You have the front half of a toy penguin's hollow head, worn under a helmet of inside radius 72 at z = 135. Datum: upright axis, floor z = 0, y forward, in mm.

- Neck: the body closes round it with a lip of radius 33.3, z = 88.4 to 90.15, and two keys within 14 across the front.
- Crown: a propeller base of inside radius 13.7 sits on top, from z = 201.7.
- Seam, y = 0: traps 9 mm antenna stalks, leaning 39 degrees from (0, 0, 153), whose two flanges, 13 across and 1.9 apart, straddle the wall, and takes 8 mm ear stems, pushed in later, at z = 133.5, rising 8 degrees.
- Rear half: ST2.2 × 8 screws at x = ±42, z = 97, meeting at y = 11.
- Beak: 4.6 boss ending at y = 61, z = 119, screwed from inside.
- Eyes: 2.44 pegs at x = ±21, z = 126.5 and 141.5.

A pulled antenna puts 146 N on the wall at its stalk, and 216 N sideways on the crown through the helmet. 100,000 a year.

Nearly everything on this head meets it at the seam or along y, so I draw the half along y and mould it in ABS with a 1.6 mm wall. Half-round cuts in the seam take stalks and ear stems, and the stalks are trapped when the rear half closes. A tongue 1.5 mm high lines the halves up.

At the neck a flange of radius 35.6 lies under the body's lip, 2.3 mm of overlap, and a 14 mm notch in it takes the keys. The head can then neither lift nor turn.

On top stands a chimney of radius 16.8, stepped in to 13.6 at its top for the propeller base. The 216 N from a levered antenna pushes it sideways, so gussets at x = ±11 run from it down to the crown and stiffen its foot. The stalk's 146 N spreads over about 9 × 1.6 = 14 mm² of wall, 10 MPa.

The beak gets a 5 mm pocket with a flat behind it for its screw, the eyes four 2.5 mm holes.

The part in CadQuery (millimetres):

```python
"""Head front."""

import math
import cadquery as cq

LEFT, RIGHT = -1, 1  # the sign of x, as seen from behind
SIDES = (LEFT, RIGHT)
HEAD_WALL, RIB, DRAFT = 1.6, 1.1, 0.6
LIP_HIGH, LIP_LAND, LIP_PLAY = 1.5, 0.85, 0.1  # tongue on each front half, rebate in each rear half
PLAY = 0.2
CHAMFER = 0.3  # lead-in on pins, shafts and bores
REACH = 80  # past every shell
PILOT, PILOT_DEEP, SCREW_HOLE, BOSS_D = 1.8, 14, 2.4, 4.6
WELL_D, WELL_WALL, WELL_FLOOR = 4.5, 1.1, 1.8
NECK_BORE = 33.3
BEAK_Z = 119
BEAK_SEAT = 61
HEAD = ((30, 90), (37, 90.6), (44, 91.6), (49.3, 93.7), (53.6, 97.2), (57.3, 102.3), (62, 113), (65.5, 134), (62.5, 151), (54, 165), (40, 176), (24, 182), (12, 184))
HEAD_MOUTH, CHIMNEY_BORE = 31.5, 12.2
NECK = ((HEAD_MOUTH, 86.3), (35.6, 86.55), (35.6, 87.85), (NECK_BORE - 0.15, 88.25), (NECK_BORE - 0.15, 91), (HEAD_MOUTH, 91))  # flange that the body traps
NECK_NOTCH = 14  # takes the body's keys
CHIMNEY = ((16.8, 182.2), (16.8, 201.2), (13.6, 201.6), (13.6, 204.5), (CHIMNEY_BORE, 204.7), (CHIMNEY_BORE, 200.1), (15.2, 199.7), (15.2, 182.2))  # carries the propeller base
CHIMNEY_RIB_X, CHIMNEY_RIB = 11, ((16.3, 199), (42, 173.5), (16.3, 173.5))  # gussets: the helmet bears here when an antenna is levered
HEAD_LIP = (104, 178)
HEAD_SCREW = (42, 97, 11)
EYE_X = 21
EYE_Z = 134
EYE_PEG = (7.5, 2.5)
EAR_Z = 133.5
EAR_TILT = 8
EAR_STEM_D = 8
ANTENNA_Z, ANTENNA_LEAN, STALK_D = 153, 39, 9
STALK_FOOT = 31
COLLAR_AT = 88.3


def polar(radius, degrees):
    return radius * math.cos(math.radians(degrees)), radius * math.sin(math.radians(degrees))


def tan(degrees):
    return math.tan(math.radians(degrees))


def contour(outline, inset=0, count=20):
    """Points along an outline, moved inward by inset."""
    line = cq.Edge.makeSpline([cq.Vector(*p) for p in outline])
    spots = [k / count for k in range(count + 1)]
    return [(p.x - inset * t.y, p.y + inset * t.x) for p, t in zip(line.positions(spots), line.tangents(spots))]


def region(outline, inset=0):
    """The wire around all between an outline and the axis."""
    points = contour(outline, inset)
    return cq.Workplane("XY").spline(points).lineTo(0, points[-1][1]).lineTo(0, points[0][1]).close().val()


def turned(section):
    """The front half of a section's solid of revolution."""
    return cq.Workplane("XZ").placeSketch(section).revolve(180, (0, 0, 0), (0, 1, 0))


def rod(x, z, y0, y1, d, draft=0):
    """Diameter d at y0, growing by the draft toward y1."""
    length = abs(y1 - y0)
    start, way = cq.Vector(x, y0, z), cq.Vector(0, math.copysign(1, y1 - y0), 0)
    if draft:
        return cq.Workplane(obj=cq.Solid.makeCone(d / 2, d / 2 + length * tan(draft), length, start, way))
    return cq.Workplane(obj=cq.Solid.makeCylinder(d / 2, length, start, way))


def bore(x, z, y0, y1, d, draft=0):
    """A hole like that, with a lead-in at y0."""
    return rod(x, z, y0, y1, d, draft).union(rod(x, z, y0, y0 + math.copysign(2 * CHAMFER, y1 - y0), d + 2 * CHAMFER, -45))


def pad(x, z, y0, y1, width, height, draft=DRAFT, turn=0):
    """A rectangle of that size at y0, growing by the draft toward y1."""
    grow = abs(y1 - y0) * tan(draft)
    return (
        cq.Workplane("XZ", origin=(x, y0, z))
        .transformed(rotate=(0, 0, turn))
        .rect(width, height)
        .workplane(offset=y0 - y1)
        .rect(width + 2 * grow, height + 2 * grow)
        .loft()
    )


def web(x, z, y0, y1, way, length):
    """A rib that runs from (x, z) in that direction."""
    dx, dz = polar(length / 2, way)
    return pad(x + dx, z + dz, y0, y1, length, RIB, turn=way)


def on_axis(z, lean, d, start, end):
    """A cylinder that leans sideways from the head's axis at that z."""
    return (
        cq.Workplane("XY", origin=(0, 0, start))
        .circle(d / 2)
        .extrude(end - start)
        .rotate((0, 0, 0), (0, 1, 0), lean)
        .translate((0, 0, z))
    )


# shell, with the neck's flange and the chimney
wall = (
    cq.Sketch()
    .face(region(HEAD))
    .face(region(HEAD, HEAD_WALL), mode="s")
    .push([(0, HEAD[0][1])])
    .rect(2 * HEAD_MOUTH, 20, mode="s")
    .reset()
    .push([(0, HEAD[-1][1])])
    .rect(2 * CHIMNEY[-1][0], 20, mode="s")
    .reset()
)
head = (
    turned(wall)
    .union(turned(cq.Sketch().polygon([*CHIMNEY, CHIMNEY[0]])))
    .union(turned(cq.Sketch().polygon([*NECK, NECK[0]])))
)

# tongue along the seam
joint = (
    cq.Sketch()
    .face(region(HEAD, LIP_LAND + LIP_PLAY))
    .face(region(HEAD, HEAD_WALL), mode="s")
    .push([(0, sum(HEAD_LIP) / 2)])
    .rect(2 * REACH, HEAD_LIP[1] - HEAD_LIP[0], mode="i")
    .reset()
)
tongue = cq.Workplane("XZ").placeSketch(joint).extrude(LIP_HIGH)
head = head.union(tongue).union(tongue.mirror("YZ"))

# bosses for the shell screws, each tied to the wall, and for the beak's screw; they end in the shell's wall
x, z, meet = HEAD_SCREW
beak_head = BEAK_SEAT - WELL_FLOOR
room = turned(cq.Sketch().face(region(HEAD, HEAD_WALL / 2)))
head = head.union(rod(0, BEAK_Z, beak_head, REACH, BOSS_D + 2 * PLAY + 2 * WELL_WALL, DRAFT).intersect(room))
for s in SIDES:
    head = head.union(rod(s * x, z, meet, REACH, BOSS_D, DRAFT).intersect(room))
    head = head.union(web(s * x, z, meet + 2, REACH, 90 - s * 165, 12).intersect(room))

# chimney ribs
(_, top), (reach, low), _ = CHIMNEY_RIB
gusset = turned(
    cq.Sketch()
    .polygon([*CHIMNEY_RIB, CHIMNEY_RIB[0]])
    .face(region(HEAD, HEAD_WALL / 2), mode="s")
)
for s in SIDES:
    head = head.union(pad(s * CHIMNEY_RIB_X, (top + low) / 2, reach, 0, RIB, top - low).intersect(gusset))

# notch for the body's key
head = head.cut(pad(0, NECK[1][1], NECK_BORE - 0.3, NECK_BORE + 4, NECK_NOTCH, 4))

# a pocket outside for the beak's boss, and its screw hole
head = head.cut(rod(0, BEAK_Z, BEAK_SEAT, REACH, WELL_D + 2 * (PLAY + 0.05), DRAFT))
head = head.cut(rod(0, BEAK_Z, BEAK_SEAT, beak_head, SCREW_HOLE))

for s in SIDES:
    head = head.cut(bore(s * x, z, meet, meet + PILOT_DEEP, PILOT, -DRAFT))
    # on the seam: for the ears' stems and the stalks
    head = head.cut(on_axis(EAR_Z, s * (90 - EAR_TILT), EAR_STEM_D + PLAY, 55, REACH))
    head = head.cut(on_axis(ANTENNA_Z, s * ANTENNA_LEAN, STALK_D + PLAY, STALK_FOOT - 3, COLLAR_AT))
    # for the eyes' pegs
    for t in SIDES:
        head = head.cut(rod(s * EYE_X, EYE_Z + t * EYE_PEG[0], 50, REACH, EYE_PEG[1]))

result = head
```
